On a robot's aluminium arm, one block at each end limits the swing of a joint. Both are to be the same piece, so we need 400 a year.

Each stands on a machined round pad of 112 mm, centred 250 mm from the joint's axis. The pad's metal is about 50 mm deep. Above the pad there are 68 mm of room, and towards the axis a ring of 212 mm radius must stay clear.

Polyurethane buffers of 56 mm meet the block from either side, along the swing. At one joint they stand on the neighbour, 38 mm above the pad. At the other they are mounted on the block, 30 mm above the pad, by M12 studs 16 mm long. At worst the drive pushes with 66 kN.

For setting each joint's zero, an 8 mm gauge pin must enter the outer face of its block, 232 mm from that joint's axis.

A 66 kN push at up to 38 mm height shears the block off its pad and tips it. Two hardened 16 mm dowels take the shear: 66,000 / (2 x 201) = 164 MPa. They enter 24 mm deep holes, 32 mm apart.

Tipping is 66 x 0.038 = 2.5 kN m. The block is 84 mm long in the direction of the swing, so its two M12 screws, 24 mm apart, need only about 30 kN each.

I saw it from S355 flat bar and mill it to 56 x 84 x 60 mm. The 56 mm width matches the buffers, and 60 mm leaves 8 mm above. Screw heads sink 13 mm into the outer face.

Both ends have an M12 thread for a buffer, so one piece suits both joints. Its drilling stops 3 mm short of the screw holes. The reamed 8 mm gauge hole is 16 mm deep. It lies 18 mm off the block's middle and must be on the side towards the joint, so the two blocks are fitted half a turn apart. Screws and dowels allow both ways.

The model, in build123d:

```python
"""Stop block. It stands on the middle of its pad, at z = 0; the joint's axis is parallel to z at x = -250, and the swing runs along y."""

from collections import namedtuple
from math import asin, atan2, cos, degrees, hypot, radians, sin
from build123d import *

STOCK = 4  # on the machined faces of castings
LEAD_IN = 0.8
EDGE_BREAK = 0.4  # on the cut edges that a hand meets
FLANK_MILL = 20  # the end mill that cuts upright seats with its side
DRILL_POINT = 0.3  # its length, in diameters
GAUGE_PIN = 8  # goes through two reamed holes when an axis stands where it is mastered
PITCH = {3: 0.5, 4: 0.7, 5: 0.8, 6: 1, 8: 1.25, 10: 1.5, 12: 1.75, 16: 2, 20: 2.5}
CLEAR = {3: 3.4, 4: 4.5, 5: 5.5, 6: 6.6, 8: 9, 10: 11, 12: 13.5, 16: 17.5, 20: 22}
Facing = namedtuple("Facing", "plane d open height", defaults=(0, STOCK + 1))  # round face; open: the hole in it
Flat = namedtuple("Flat", "plane length width height", defaults=(STOCK + 1,))
Flank = namedtuple("Flank", "plane length start end")  # side-milled seat; the cutter points along its plane's y, from start to end
Seat = namedtuple("Seat", "plane d depth open mouth", defaults=(0, (LEAD_IN, LEAD_IN)))  # bore; mouth: width and depth of its lead-in
Recess = namedtuple("Recess", "plane d width")  # groove in a bore, under its plane
Rim = namedtuple("Rim", "plane d side arc", defaults=(1, (0, 360)))  # the broken edge of a boss (side 1) or an opening (-1); arc: from and to which angle
Spots = namedtuple("Spots", "plane points d height")  # spot faces and counterbores, by their floor
Holes = namedtuple("Holes", "plane points d depth reamed pointed", defaults=(False, False))  # pointed: it ends in the drill's cone
Threads = namedtuple("Threads", "plane points d depth drilled fine", defaults=(0, 0))  # fine: the pitch, if not coarse
MIDDLE = [(0, 0)]


def near(y, x=0, z=0):
    return Plane((x, y, z), (1, 0, 0), (0, -1, 0))


def far(y, x=0, z=0):
    return Plane((x, y, z), (1, 0, 0), (0, 1, 0))


def up(z, x=0, y=0):
    return Plane((x, y, z), (1, 0, 0), (0, 0, 1))


def down(z, x=0, y=0):
    return Plane((x, y, z), (1, 0, 0), (0, 0, -1))


def spun(plane, angle):
    return Plane(plane.location * Rot(0, 0, angle))


def polar(r, angle, about=(0, 0)):
    return about[0] + r * cos(radians(angle)), about[1] + r * sin(radians(angle))


def pair(span):
    return [(-span / 2, 0), (span / 2, 0)]


def row(step, count):
    return [step * (k - (count - 1) / 2) for k in range(count)]


Buffer = namedtuple("Buffer", "d height stud stud_length")
BUFFER = Buffer(56, 35, 12, 16)


def gauge_hole(plane, depth, at=(0, 0), pointed=False):
    return Holes(plane, [at], GAUGE_PIN, depth, True, pointed)


STOP_RADIUS, STOP_BLOCK, STOP_SCREWS = 250, (56, 84, 60), 24
GAUGE_RADIUS = 232
STOP_POINTS = [(0, y) for y in row(STOP_SCREWS, 2)]
STOP_DOWELS = Holes(down(0), pair(32), 16, 24, True)
STOP_CUTS = [
    Spots(up(STOP_BLOCK[2] - 13), STOP_POINTS, 20, 14), Holes(up(STOP_BLOCK[2] - 13), STOP_POINTS, CLEAR[12], STOP_BLOCK[2] - 12),
    *[Threads(plane, MIDDLE, BUFFER.stud, BUFFER.stud_length + 1, BUFFER.stud_length + 4) for plane in (near(-STOP_BLOCK[1] / 2, 0, STOP_BLOCK[2] / 2), far(STOP_BLOCK[1] / 2, 0, STOP_BLOCK[2] / 2))],
    STOP_DOWELS,
    gauge_hole(up(STOP_BLOCK[2]), 16, (GAUGE_RADIUS - STOP_RADIUS, 0)),
]


def belt(circles, inset=0):
    """The outline that runs anticlockwise round circles (x, y, r); a negative r is a hollow."""
    circles = [(x, y, r - inset) for x, y, r in circles]
    if len(circles) == 1:
        x, y, r = circles[0]
        return Wire([Edge.make_circle(r, up(0, x, y))])
    spans = list(zip(circles, circles[1:] + circles[:1]))
    normals = [degrees(atan2(b[1] - a[1], b[0] - a[0]) + asin((a[2] - b[2]) / hypot(b[0] - a[0], b[1] - a[1]))) - 90 for a, b in spans]
    edges = []
    for k, (a, b) in enumerate(spans):
        first, last = normals[k - 1], normals[k]
        wrap = (last - first) % 360 if a[2] > 0 else -((first - last) % 360)
        edges.append(Edge.make_three_point_arc(*(polar(a[2], first + wrap * share, a) for share in (0, 0.5, 1))))
        edges.append(Edge.make_line(polar(a[2], last, a), polar(b[2], last, b)))
    return Wire(edges)


def prism(circles, start, end, plane=near):
    return Solid.extrude(Face(plane(start) * belt(circles)), plane(end).origin - plane(start).origin)


def rod(plane, d, start, end):
    """A cylinder along a plane's normal."""
    return Solid.make_cylinder(d / 2, end - start, plane.offset(start))


def turned(profile, plane=Plane.XY):
    """A profile of (radius, height) revolved about a plane's normal."""
    return plane * Solid.revolve(Face(Wire.make_polygon([(r, 0, z) for r, z in profile])), 360, Axis.Z)


def places(cut, lift=0):
    """Where each hole of a feature lies."""
    return [cut.plane.location * Pos(x, y, lift) for x, y in cut.points]


def pitch_of(cut):
    return cut.fine or PITCH[cut.d]


def drilled_depth(cut):
    return cut.drilled or cut.depth + 3 * pitch_of(cut)


def rim_path(cut):
    """The radius on which the chamfer mill's point runs, two edge breaks deep."""
    return cut.d / 2 + cut.side * EDGE_BREAK


def machine(cuts):
    """Takes machined features off the part that is being built: faces and seats one by one, then all small holes."""
    drilled = []
    for cut in cuts:
        plane = cut.plane
        if isinstance(cut, Facing):
            add(rod(plane, cut.d, 0, cut.height), mode=Mode.SUBTRACT)
        elif isinstance(cut, Flat):
            add(plane * Solid.make_box(cut.length, cut.width, cut.height, up(0, -cut.length / 2, -cut.width / 2)), mode=Mode.SUBTRACT)
        elif isinstance(cut, Flank):
            r = FLANK_MILL / 2
            add(plane * prism([(x, r, r) for x, _ in pair(cut.length)], cut.start, cut.end), mode=Mode.SUBTRACT)
        elif isinstance(cut, Seat):
            r, (wide, deep) = cut.d / 2, cut.mouth
            add(turned([(0, -cut.depth), (r, -cut.depth), (r, -deep), (r + wide, 0), (0, 0)], plane), mode=Mode.SUBTRACT)
        elif isinstance(cut, Recess):
            add(rod(plane, cut.d, -cut.width, 0), mode=Mode.SUBTRACT)
        elif isinstance(cut, Rim):
            (start, end), r, deep = cut.arc, rim_path(cut), 2 * EDGE_BREAK
            vee = Face(Wire.make_polygon([(r, 0, -deep), (r + 2 * deep, 0, deep), (r - 2 * deep, 0, deep)]))
            add(spun(plane, start) * Solid.revolve(vee, end - start, Axis.Z), mode=Mode.SUBTRACT)
        elif isinstance(cut, Spots):
            add([rod(Plane(at), cut.d, 0, cut.height) for at in places(cut)], mode=Mode.SUBTRACT)
        elif isinstance(cut, Holes):
            r, deep = cut.d / 2, cut.depth + DRILL_POINT * cut.d * cut.pointed
            drilled += [turned([(0, -deep), (r, -cut.depth), (r, 1), (0, 1)], Plane(at)) for at in places(cut)]
        else:
            r, core, deep = cut.d / 2, (cut.d - pitch_of(cut)) / 2, drilled_depth(cut)
            tip = [(0, -deep), (core, -deep), (core, -cut.depth)] if deep > cut.depth else [(0, -deep)]
            drilled += [turned([*tip, (r, -cut.depth), (r, 1), (0, 1)], Plane(at)) for at in places(cut)]
    if drilled:
        add(drilled, mode=Mode.SUBTRACT)


ON_FLOOR = (Align.CENTER, Align.CENTER, Align.MIN)

with BuildPart() as block:
    Box(*STOP_BLOCK, align=ON_FLOOR)
    machine(STOP_CUTS)

result = block.part
```
